In an earthquake a process machine of 2,800 kg, filled, must not slide off its place at 0.2 g sideways. Brackets at the foot of its end walls tie it to the floor, two at each end, 230 mm apart between centres; the worst case is that one end's pair takes all 5.5 kN, pulling or pushing square to the wall. With the wall's outer face at floor level as datum, a plastic panel 10 thick begins 60 up, and the steel bearer behind it has M8 threads 82 up and 60 to each side of the bracket's middle, for M8 x 25 screws. The site sets one M12 bolt in the floor for each bracket. The machine stands on levelling feet, so on an uneven floor these heights differ from end to end. 48 are needed a year.

Each bracket takes 2.75 kN at 82 mm over the floor, or at 87 where levelling has raised that end by 5: a moment of up to 239 N m that bends both legs. Rolled S235 angle of 100 x 50 x 6 already has the shape: the tall leg passes the screws, and the short one lies on the floor.

Length gives the strength. At 190 it stays within the 230 spacing. The weakest section is across the floor bolt's hole: (190 − 14) × 6²/6 = 1,056 mm³, so 227 MPa against a yield of 235. That is an average over the length, and the steel beside the single bolt sees more, so a test must confirm it with the screws at the top of their slots, pushing as well as pulling: only a push brings the full moment to the hole. When all four share the load it is half.

The same moment pulls the floor bolt upward: 239 N m over the 30 to the heel is 8.0 kN when the wall pulls, and over the 20 to the toe 12.0 kN when it pushes. The site must choose an anchor that holds this together with the 2.75 kN sideways.

The floor hole is 14 for M12, 30 out from the wall, and leaves room to meet a bolt that is a little off. The screws pass through upright slots, 9 wide and 19 long. Round holes of 9 would let the bracket move only 0.5 up or down, and leave the short leg 4.5 clear of the floor at an end that stands 5 high. The slots let it move 5 each way, so it lies on the floor wherever the panel is 55 to 65 up. The load is square to the wall, so it doesn't pull along the slots. The floor bolt is tightened first, and then the screws. Where the panel is more than 65 up, steel shims must fill the gap under the short leg before the floor bolt is tightened, or the bolt bends the leg. The machine must be levelled with its panel no less than 55 up at either end. Its front beam has a floor bracket 60 high welded under it, and must stay at least 60 up there, or the machine stands on that bracket instead of its feet. The pieces are sawn, drilled, slotted and painted.

CAD program (build123d, mm):

```python
"""Anchor angle. Earthquake anchor, angle 100 x 50 x 6."""

from build123d import *

UP = (0, 0, 1)
CUT = Mode.SUBTRACT
STANDING = (Align.CENTER, Align.CENTER, Align.MIN)
CLEARANCE = {2.9: 3.4, 3: 3.4, 4: 4.5, 5: 5.5, 6: 6.6, 8: 9, 10: 11}
ANGLE_T = 6
ANCHOR_BOLT_D, ANCHOR_BOLTS_X, ANCHOR_BOLT_Z = 8, (-60, 60), 82
LEVELLING = 5  # the screws may stand so much higher or lower over the floor


def facing(origin, way, across=None):
    """A place whose z points along way, and whose x points along across."""
    return Location(Plane(origin=origin, x_dir=across, z_dir=way))


def prism(plane, points, length, radius=0, mode=Mode.ADD):
    with BuildSketch(plane) as outline:
        Polygon(*points, align=None)
        if radius:
            fillet(outline.vertices(), radius)
    extrude(outline.sketch, amount=length, dir=plane.z_dir, mode=mode)


def rod(d, length, way=UP, *starts, mode=Mode.ADD):
    with Locations(*[facing(start, way) for start in starts or [(0, 0, 0)]]):
        Cylinder(d / 2, length, align=STANDING, mode=mode)


def bore(d, length, way=UP, *starts):
    rod(d, length, way, *starts, mode=CUT)


with BuildPart() as angle:
    prism(Plane.YZ.offset(-95), [(0, 0), (0, 100), (-ANGLE_T, 100), (-ANGLE_T, ANGLE_T), (-50, ANGLE_T), (-50, 0)], 190)
    with BuildSketch(Plane.XZ):  # upright slots let the short leg down on the floor
        with Locations(*[(x, ANCHOR_BOLT_Z) for x in ANCHOR_BOLTS_X]):
            SlotCenterToCenter(2 * LEVELLING, CLEARANCE[ANCHOR_BOLT_D], rotation=90)
    extrude(amount=ANGLE_T, mode=CUT)
    bore(14, ANGLE_T, UP, (0, -30, 0))

result = angle.part
```
